Design the rear end of a battery drone's body, 20 a year. Datum, in mm: x right, y to the nose, z up from the belly.

- Body: joined at y −190 to an oval frame, 269 × 143 outside, opening 249 × 123, centred at z 130.
- Rear wings: at x ±150, section 171 × 19.6. Each 20 × 10 spar runs from (150, −330, 144) in to (107, −318, 113.5). A 12 × 4 tongue lies 55 behind it, 22 deep, with an M3 screw 13 inboard; a 22 × 9 connector, 12 deep, lies 23.5 ahead.
- Cut-off socket: at (45, −222, 190), 40 × 17, M3 screws 52 apart.
- Aerial: at (0, −221, 194), 6.35 thread.

On each wing two rotors lift 19 N each, 178 and 450 outboard of the joint, and a propeller pulls 31 N forward, 714 outboard. The wings must come off. It flies in snow and rain, and a barometer inside needs outside pressure.

The piece is a closed shell with wing fairings, slanting sockets and seats. Sintering PA12 makes all of that in one piece, and no mould would pay at 20 a year. It stands on its joint in the printer.

The body's skin is 1.4 mm. The rotors put 19 × (0.178 + 0.45) = 12 N m on each wing root, and the propeller 31 × 0.714 = 22 N m across it. If the spar's 54 mm socket took the larger alone, its two forces would act about 36 mm apart, at some 610 N each. I give it a sleeve about 1.85 mm thick and run a 4 mm bulkhead across the body through both sleeves. Two large holes in the bulkhead let the loose powder out from behind it; the wings' wires run ahead of it. The sockets are 0.3 mm oversize, to be filled with cast epoxy round a waxed spar, so the wing has no play and still slides out.

At the front, a spigot 6 mm long with 0.5 mm of room centres the tail while the bond sets. The cut-off socket and aerial sit on flat, thickened seats. Two 3 mm holes in the underside pass the outside pressure and face away from falling snow.

CAD program (CadQuery, mm):

```python
"""Tail."""

import cadquery as cq
from math import atan, cos, hypot, pi, radians, sin, sqrt, tan


class Station:
    """A section of the wing loop: the spar's place, chord, leading edge ahead of the spar, thickness, lean seen from behind, incidence and camber."""

    def __init__(self, x, y, z, chord, lead, thick, tilt, incidence, camber):
        self.x, self.y, self.z = x, y, z
        self.chord, self.lead, self.thick = chord, lead, thick
        self.tilt, self.incidence, self.camber = tilt, incidence, camber


V_ANGLE = 35
CAMBER = 0.03  # share of the chord, highest at the spar
REAR_KINK = Station(342, -387, 278, 110, 32, 16.5, V_ANGLE, 2, CAMBER)
TAIL_CORNER = Station(122, -322, 124, 180, 47, 20, V_ANGLE, 2, CAMBER)
V_START = 150
TRAILING_EDGE = 1
END_RIB, RIB = 5, 2
SPAR_W = 20
SPAR_H = 10
SPAR_R = 2
SPAR_PLAY = 0.3
SLEEVE_T = 2
REAR_SPAR_X = 107
TONGUE_L, TONGUE_W, TONGUE_T, TONGUE_HOLES = 44, 12, 4, 26
TONGUE_PLAY, TONGUE_SEAT, LEAD_IN = 0.4, 5.4, 0.8
REAR_TONGUE = -55  # ahead of the spar
ROOT_PLUG_W, ROOT_PLUG_H, ROOT_PLUG_L, ROOT_SOCKET_L = 22, 9, 6, 12  # the connector that mates as a wing slides home
ROOT_PLUG_AT = (23.5, -0.6)  # ahead of the spar, above the mean line
BODY = [
    (446, 7, 66, 75, 2.2), (440, 27, 54, 89, 2.2), (425, 52, 42, 107, 2.3), (400, 78, 30, 127, 2.3), (360, 105, 18, 151, 2.4),
    (300, 130, 8, 178, 2.5), (230, 147, 2, 203, 2.6), (150, 155, 0, 223, 2.6), (70, 156, 3, 234, 2.6), (-20, 151, 13, 236, 2.6),
    (-110, 143, 33, 223, 2.6), (-195, 134, 60, 200, 2.7), (-280, 125, 86, 172, 3), (-370, 119, 108, 146, 3.4), (-420, 117, 118, 134, 3.6),
    (-454, 116, 122, 126, 3.6),
]
REAR_FAIRING = [(139, -272, 136.5, 182, 22, 33), (127, -248, 130, 205, 28, 22), (112, -210, 127.5, 241, 34, 8), (92, -190, 127.5, 258, 28, 0)]  # x, leading edge, z, chord, thickness, tilt
WALL = 1.4
TAIL_JOINT = -190
FRAME_T, FRAME_W, SPIGOT_L, SPIGOT_PLAY = 2, 10, 6, 0.5
VENT_X, VENT_Y, VENT_D = 20, -260, 3  # two holes under the tail give the body and the barometer the outside pressure
WAIST_Z = 112
CABLE_EYE, EYE_H, EYE_RIM = (64, -225, 133, 52), 16, 4  # x, y, z, width
MAIN_W = 40
MAIN_T = 17
ARMING_AT, ARMING_HOLES = (45, -222, 190), 52
AERIAL_AT = (0, -221, 194)
M3_CLEAR = 3.4
M3_SINK = 6.8
M3_INSERT = 4
PIN_PLAY = 0.3
X, Y, Z = cq.Vector(1, 0, 0), cq.Vector(0, 1, 0), cq.Vector(0, 0, 1)


def both(v):
    return -v, v


def at(origin, z=Z, x=None):
    return cq.Plane(origin, x, z)


def other_side(v):
    return cq.Vector(-v.x, v.y, v.z)


def twins(plane):
    """A place on the right of the aircraft and its twin on the left, for a piece that is symmetric about its own XZ."""
    return [plane, at(other_side(plane.origin), other_side(plane.zDir), other_side(plane.xDir))]


def shifted(plane, x=0, y=0, z=0, flip=False):
    return at(plane.toWorldCoords((x, y, z)), -plane.zDir if flip else plane.zDir, plane.xDir)


def rod(on, d, depth):
    """A round boss or bore, standing on a plane."""
    return cq.Workplane(on).circle(d / 2).extrude(depth)


def block(xs, ys, zs, on=cq.Plane.named("XY")):
    """A pad or pocket between limits on a plane's three axes."""
    sizes = [max(v) - min(v) for v in (xs, ys, zs)]
    return cq.Workplane(shifted(on, min(xs), min(ys), min(zs))).box(*sizes, centered=False)


def plate(on, w, h, r, depth):
    """A pad or pocket with round corners, standing on a plane."""
    outline = cq.Sketch().rect(w, h).vertices().fillet(r)
    return cq.Workplane(on).placeSketch(outline).extrude(depth)


def countersink(seat, inward, depth):
    """The hole for an M3 countersunk screw whose head lies at seat."""
    out = at(seat, inward).xDir
    return (
        cq.Workplane(at(seat, out.cross(inward), out))
        .polyline([(0, -15), (M3_SINK / 2, -15), (M3_SINK / 2, 0), (3.36, 0), (M3_CLEAR / 2, 1.66), (M3_CLEAR / 2, depth), (0, depth)])
        .close()
        .revolve(360, (0, 0, 0), (0, 1, 0))
    )


def lead_in(mouth, w, h):
    """Flares the mouth of a socket w by h that runs along the plane's Z."""
    return (
        cq.Workplane(shifted(mouth, z=-3))
        .rect(w + 4 * LEAD_IN, h + 4 * LEAD_IN)
        .workplane(offset=2)
        .rect(w + 4 * LEAD_IN, h + 4 * LEAD_IN)
        .workplane(offset=4)
        .rect(w - 2 * LEAD_IN, h - 2 * LEAD_IN)
        .loft(ruled=True)
    )


def v_wing(x):
    a, b = TAIL_CORNER, REAR_KINK
    share = (x - a.x) / (b.x - a.x)

    def blend(p, q):
        return (1 - share) * p + share * q

    return Station(
        x, blend(a.y, b.y), blend(a.z, b.z),
        blend(a.chord, b.chord), blend(a.lead, b.lead), blend(a.thick, b.thick),
        a.tilt, a.incidence, a.camber,
    )


def upward(s):
    return cq.Vector(-sin(radians(s.tilt)), 0, cos(radians(s.tilt)))


def spot(s, ahead=0, above=0):
    """A point of a section, measured from the spar along the mean line and above it."""
    droop = s.camber * s.chord * (ahead / (s.lead if ahead > 0 else s.chord - s.lead)) ** 2
    return cq.Vector(s.x, s.y + ahead, s.z) + upward(s) * (above + ahead * tan(radians(s.incidence)) - droop)


def spanwise():
    return (spot(v_wing(400)) - spot(v_wing(300))).normalized()


def on_spar(x):
    """A cross-section of the spar: X forward, Y upward, Z outboard."""
    s, way = v_wing(x), spanwise()
    chord = Y + upward(s) * tan(radians(s.incidence))
    return at(spot(s), way, chord - way * way.dot(chord))


def half_depth(u, thick):
    """NACA four-digit thickness at the share u of the chord, with a blunt trailing edge."""
    return 5 * thick * (0.2969 * sqrt(u) - 0.126 * u - 0.3516 * u**2 + 0.2843 * u**3 - 0.1036 * u**4) + TRAILING_EDGE / 2 * u**2


def profile(chord, thick, inset=0, last=1):
    """Points (behind the leading edge, above the chord) round an aerofoil, or round the room inside its skin."""
    upper = []
    for k in range(1, 10):
        u = last * (1 - cos(k * pi / 18))
        lean = atan((half_depth(u + 1e-4, thick) - half_depth(u, thick)) / (1e-4 * chord))
        upper.append((u * chord + inset * sin(lean), half_depth(u, thick) - inset * cos(lean)))
    return [*upper[::-1], (inset, 0), *((back, -up) for back, up in upper)]


def closed(points):
    return cq.Wire.assembleEdges([
        cq.Edge.makeSpline(points, parameters=list(range(len(points)))),
        cq.Edge.makeLine(points[-1], points[0]),
    ])


def wing_loft(stations, inset=0, last=1):
    return cq.Solid.makeLoft([closed([spot(s, s.lead - back, up) for back, up in profile(s.chord, s.thick, inset, last)]) for s in stations])


def run_length(start, end):
    return (spot(v_wing(end)) - spot(v_wing(start))).Length


def tongue_place(x, ahead):
    """The middle of a tongue in the joint at x: X along it, Z upward."""
    s, way = v_wing(x), spanwise()
    return at(spot(s, ahead), upward(s) - way * way.dot(upward(s)), way)


def root_plug_place(x, ahead, above):
    """The face on which a wing's connector mates: X away from the spar, Z outboard."""
    spar = on_spar(x)
    return at(spot(v_wing(x), ahead, above) - spar.zDir, spar.zDir, spar.xDir)


def oval(y, w, low, high, n, inset=0):
    """A section across y: an ellipse if n is 2."""
    middle, w, h = (low + high) / 2, w - inset, (high - low) / 2 - inset
    turns = [(sin(k * pi / 24), cos(k * pi / 24)) for k in range(25)]
    reach = [(s**n + abs(c) ** n) ** (-1 / n) for s, c in turns]
    halves = []
    for side in (1, -1):
        points = [cq.Vector(side * w * s * r, y, middle + side * h * c * r) for (s, c), r in zip(turns, reach)]
        tangents = [X * (way * side * w * pi / 24) for way in (1, -1)]
        halves.append(cq.Edge.makeSpline(points, tangents=tangents, parameters=list(range(25)), scale=False))
    return cq.Wire.assembleEdges(halves)


def hull(rows):
    return cq.Workplane(obj=cq.Solid.makeLoft([oval(*row) for row in rows]))


def inside(rows, wall):
    """The rows of the room behind a wall of even thickness."""
    room = []
    for k, (y, w, low, high, n) in enumerate(rows):
        a, b = rows[max(k - 1, 0)], rows[min(k + 1, len(rows) - 1)]
        side, floor, roof = (wall * hypot(1, (b[i] - a[i]) / (b[0] - a[0])) for i in (1, 2, 3))
        room.append((y, w - side, low + floor, high - roof, n))
    return room


def fairing(joint, rows):
    share = joint.lead / joint.chord
    return [joint, *(Station(x, nose - share * chord, z, chord, share * chord, thick, tilt, joint.incidence * joint.chord / chord, joint.camber * (joint.chord / chord) ** 2) for x, nose, z, chord, thick, tilt in rows)]


def on_both_sides(shape):
    return cq.Workplane().newObject([shape, shape.mirror("YZ")])


def body_row(y):
    a, b = next((a, b) for a, b in zip(BODY, BODY[1:]) if a[0] >= y >= b[0])
    return tuple(p + (q - p) * (y - a[0]) / (b[0] - a[0]) for p, q in zip(a, b))


def length(start, end):
    return block(both(200), (start, end), (-20, 300))


TONGUE = tongue_place(V_START, REAR_TONGUE)
ROOT_PLUG = root_plug_place(V_START, *ROOT_PLUG_AT)
TAIL_WIRE_HOLE = cq.Vector(55, TAIL_CORNER.y, 128)  # lets powder out from behind the bulkhead; the wires run ahead of it
ARMING, AERIAL = at(ARMING_AT, Z, X), at(AERIAL_AT, Z, X)
AERIAL_WALL = 5

stations = fairing(v_wing(V_START), REAR_FAIRING)

# the room inside the tail
room = hull(inside(BODY, WALL)[1:-1]).intersect(length(-500, TAIL_JOINT - FRAME_T), clean=False)
x, y, z, w = CABLE_EYE
for way in (-1, 1):
    eye = block((way * (x - w / 2 - EYE_RIM), way * 200), (y - EYE_RIM / 2, y + EYE_RIM / 2), (z - EYE_H / 2 - EYE_RIM, z + EYE_H / 2 + EYE_RIM))
    eye = eye.cut(plate(at((way * x, y - EYE_RIM, z), Y, X), w, EYE_H, 5, 2 * EYE_RIM), clean=False)
    room = room.cut(eye, clean=False)
room = room.union(on_both_sides(wing_loft([v_wing(V_START - END_RIB), *stations[2:]], WALL + 0.4, 0.72)), clean=False)
room = room.cut(block(both(200), (TAIL_CORNER.y + 1, TAIL_CORNER.y + 1 + 2 * FRAME_T), (0, 300)), clean=False)

# keep it clear of the sleeves that take the root spars, and of the sockets for tongues and connectors
for place in twins(on_spar(REAR_SPAR_X - SLEEVE_T - 1)):
    room = room.cut(plate(place, SPAR_W + 2 * SLEEVE_T, SPAR_H + 2 * SLEEVE_T, SPAR_R + SLEEVE_T, run_length(REAR_SPAR_X, V_START) + 10), clean=False)
for tongue, face in zip(twins(TONGUE), twins(ROOT_PLUG)):
    room = room.cut(block(both(TONGUE_L / 2 + 2), both(TONGUE_W / 2 + 2), both(25), tongue), clean=False)
    room = room.cut(block(both(ROOT_PLUG_W / 2 + RIB), both(20), (-ROOT_SOCKET_L - RIB, 10), face), clean=False)
room = room.cut(plate(shifted(ARMING, z=-12), ARMING_HOLES + 14, MAIN_T + 9, 5, 30), clean=False)
room = room.cut(rod(shifted(AERIAL, z=-AERIAL_WALL), 16, AERIAL_WALL + 10), clean=False)

tail = (
    hull(BODY)
    .intersect(length(-500, TAIL_JOINT), clean=False)
    .union(on_both_sides(wing_loft(stations)), clean=False)
    .cut(room, clean=False)
)

# the ring that centres the tail in the centre body's frame
joint = body_row(TAIL_JOINT)[1:]
rings = ((-1, 0), (SPIGOT_L - 2, 0), (SPIGOT_L, LEAD_IN))
spigot = cq.Solid.makeLoft([oval(TAIL_JOINT + along, *joint, inset=FRAME_W + SPIGOT_PLAY + taper) for along, taper in rings], True)
opening = cq.Solid.extrudeLinear(
    oval(TAIL_JOINT - FRAME_T - 1, *joint, inset=FRAME_W + SPIGOT_PLAY + FRAME_T), [], Y * (FRAME_T + SPIGOT_L + 2)
)
tail = tail.union(spigot, clean=False).cut(opening, clean=False)

for hole in twins(at(TAIL_WIRE_HOLE, Y, X)):
    tail = tail.cut(plate(hole, 56, 28, 12, 2 * FRAME_T + 2), clean=False)
for x in both(VENT_X):
    tail = tail.cut(rod(at((x, VENT_Y, 0)), VENT_D, WAIST_Z), clean=False)

tail = (
    tail.union(plate(shifted(ARMING, z=-11), ARMING_HOLES + 11, MAIN_T + 6, 4, 12), clean=False)
    .cut(plate(ARMING, ARMING_HOLES + 12, MAIN_T + 7, 4, 15), clean=False)
    .cut(plate(shifted(ARMING, z=-13), MAIN_W + 1, MAIN_T + 1, 1, 14), clean=False)
)
for x in both(ARMING_HOLES / 2):
    tail = tail.cut(rod(shifted(ARMING, x, 0, -7.5), M3_INSERT, 8.5), clean=False)

tail = (
    tail.union(rod(shifted(AERIAL, z=-3), 12, 4), clean=False)
    .cut(rod(AERIAL, 13, 10), clean=False)
    .cut(rod(shifted(AERIAL, z=-AERIAL_WALL - 1), 6.5, AERIAL_WALL + 2), clean=False)  # SMA bulkhead jack
)

# the sockets for the tongues' inner ends, and the holes for their screws
depth = TONGUE_T + TONGUE_PLAY
for tongue in twins(TONGUE):
    tail = (
        tail.cut(plate(shifted(tongue, z=-depth / 2), TONGUE_L + 1, TONGUE_W + TONGUE_PLAY, 4, depth), clean=False)
        .cut(lead_in(at(tongue.origin, -tongue.xDir, tongue.yDir), TONGUE_W + TONGUE_PLAY, depth), clean=False)
        .cut(countersink(tongue.toWorldCoords((-TONGUE_HOLES / 2, 0, -TONGUE_SEAT)), tongue.zDir, TONGUE_SEAT + 3.4), clean=False)
    )

# Epoxy is cast in the spars' sockets round the waxed spars, which leaves no play.
for place in twins(on_spar(REAR_SPAR_X - 0.5)):
    tail = tail.cut(plate(place, SPAR_W + SPAR_PLAY, SPAR_H + SPAR_PLAY, SPAR_R + SPAR_PLAY / 2, run_length(REAR_SPAR_X, V_START) + 10), clean=False)
for mouth in twins(shifted(on_spar(V_START), flip=True)):
    tail = tail.cut(lead_in(mouth, SPAR_W + SPAR_PLAY - LEAD_IN, SPAR_H + SPAR_PLAY), clean=False)

# the seats of the connectors, and the ways for their wires beyond them
for face in twins(ROOT_PLUG):
    tail = tail.cut(plate(shifted(face, z=-ROOT_SOCKET_L), ROOT_PLUG_W + PIN_PLAY, ROOT_PLUG_H + PIN_PLAY, 1, ROOT_SOCKET_L + ROOT_PLUG_L), clean=False)
    tail = tail.cut(plate(shifted(face, z=-ROOT_SOCKET_L - 2 * RIB), ROOT_PLUG_W - 2, ROOT_PLUG_H - 1.6, 1.5, 2 * RIB + 1), clean=False)

result = tail
```
